A portable motion table weighs 42 kg and carries 10 kg. Its base joins frame, feet, handles and connector box; 40 are needed a year. Positions are from the middle of the top face, x lengthwise.
- Frame: its foot covers 330 x 202. Seven M8 bolts on radius 77, every 45° from 112.5°, reach 17 deep. Two 8 mm pressed pins at (120, 70) and (-120, -70).
- Circuit board: four M3 at (±17, ±27).
- Feet: four M10 studs clamped by nuts, at least 250 x 200 apart.
- Handles: one per long side, two M6 screws 90 apart, 12 deep. Each may carry 440 N, 34 out from the edge, on a base 17 high.
- Connector box on the +x end: M5 at y ±25 and an M4 earth screw at y -38, all 8.5 below the top.
- Spare threads: four M6 at (±92, ±126), right through, beside the frame; no piece of the table uses them.
- Depth at most 340.
- Sag below 0.05 mm under 510 N.
- Dust and damp.

The plate has to stay flat under the frame and give threads on its top and on three of its edges. One piece of 6061 plate does both. It is milled on both faces and anodised against damp. The bolted faces and the M4 earth thread are masked first: the anodised film insulates, and the plate has to pass the earth on from the connector box to the frame.

It measures 334 x 286 x 20, which carries the whole foot of the frame. The stud holes lie 30 mm from the edges, so the feet stand 274 x 226 apart. With 510 N in the middle of the 274 span, the plate sags about 0.02 mm.

The handles also need the thickness. 440 N acting 34 mm out is 15 N m; over half the handle's 17 mm base it pulls 880 N on each M6 screw. That is 4 MPa of shear over 12 mm of thread, and the 20 mm edge leaves 7 mm of metal above and below the hole.

The M8 threads go right through, so they drain and are easy to tap. The pin holes are reamed 0.02 under size for a press fit. Corners and edges are chamfered for the hands that carry it.

The part in CadQuery (millimetres):

```python
"""Base plate."""

import math
import cadquery as cq

PITCH = {3: 0.5, 4: 0.7, 5: 0.8, 6: 1.0}
CLEARANCE = {10: 11.0}
POINT = 0.3  # height of a drill's point, in diameters
BREAK = 0.3
PRESS = 0.02  # a pin's hole is reamed that much under where it stays, and over where it slips in


def end(x, z=0):
    """A face across x that looks outward; its own x points down."""
    return cq.Plane((x, 0, z), (0, 0, -1), (math.copysign(1, x), 0, 0))


def polar(r, angle):
    return r * math.cos(math.radians(angle)), r * math.sin(math.radians(angle))


def circle_of(count, r, start=0):
    return [polar(r, start + 360 * k / count) for k in range(count)]


def corners(x, y):
    return [(x, y), (-x, y), (-x, -y), (x, -y)]


def tapped(face, at, size, depth):
    """Blind tapped holes, as solids to cut; threads are plain, at their major diameter."""
    r = size / 2
    drill_d = round(size - PITCH[size] + 0.01, 1)
    core = drill_d / 2
    drill_depth = depth + 3 * PITCH[size]
    profile = [
        (0, 0),
        (r, 0),
        (r, -depth),
        (core, -depth),
        (core, -drill_depth),
        (0, -drill_depth - POINT * drill_d),
    ]
    hole = cq.Workplane("XZ").polyline(profile).close().revolve(360, (0, 0, 0), (0, 1, 0)).val()
    return cq.Workplane(face).pushPoints(at).eachpoint(lambda loc: hole.moved(loc), True)


BASE_X, BASE_Y, BASE_THICK, BASE_TOP = 167, 143, 20, 56
BASE_CORNER, BASE_EDGE = 4, 1
FOOT_INSET = 30
HANDLE_PITCH = 90
BOLT_R = 77
SOCKET_PITCH = 50
BOARD_SCREWS = corners(17, 27)
BOX_EARTH_Y = -38
FEET = corners(BASE_X - FOOT_INSET, BASE_Y - FOOT_INSET)
LEVEL_AT, *YOKE_BOLTS = circle_of(8, BOLT_R, 67.5)  # a spirit level in the frame takes the first of the eight places
YOKE_DOWELS = [(120, 70), (-120, -70)]
BOX_SCREWS_Y, BOX_SCREWS_Z = (-SOCKET_PITCH / 2, SOCKET_PITCH / 2), 47.5
HANDLE_FACES = [cq.Plane((0, way * BASE_Y, -BASE_THICK / 2), (1, 0, 0), (0, way, 0)) for way in (-1, 1)]
HANDLE_AT = [(-HANDLE_PITCH / 2, 0), (HANDLE_PITCH / 2, 0)]
BLIND_HOLES = [
    tapped(cq.Plane.XY(), BOARD_SCREWS, 3, 8),
    *(tapped(face, HANDLE_AT, 6, 14) for face in HANDLE_FACES),
    tapped(end(BASE_X, BOX_SCREWS_Z - BASE_TOP), [(0, y) for y in BOX_SCREWS_Y], 5, 12),
    tapped(end(BASE_X, BOX_SCREWS_Z - BASE_TOP), [(0, BOX_EARTH_Y)], 4, 10),
]

plate = (
    cq.Workplane("XY")
    .rect(2 * BASE_X, 2 * BASE_Y)
    .extrude(-BASE_THICK)
    .edges("|Z")
    .chamfer(BASE_CORNER)
    .faces(">Z")
    .edges()
    .chamfer(BASE_EDGE)
    .pushPoints(FEET)
    .hole(CLEARANCE[10])
    .pushPoints(YOKE_BOLTS)
    .hole(8)
    .pushPoints(corners(92, 126))
    .hole(6)
    .pushPoints(YOKE_DOWELS)
    .hole(8 - PRESS)
)
for holes in BLIND_HOLES:
    plate = plate.cut(holes)

result = plate.faces("<Z").edges().chamfer(BREAK)
```
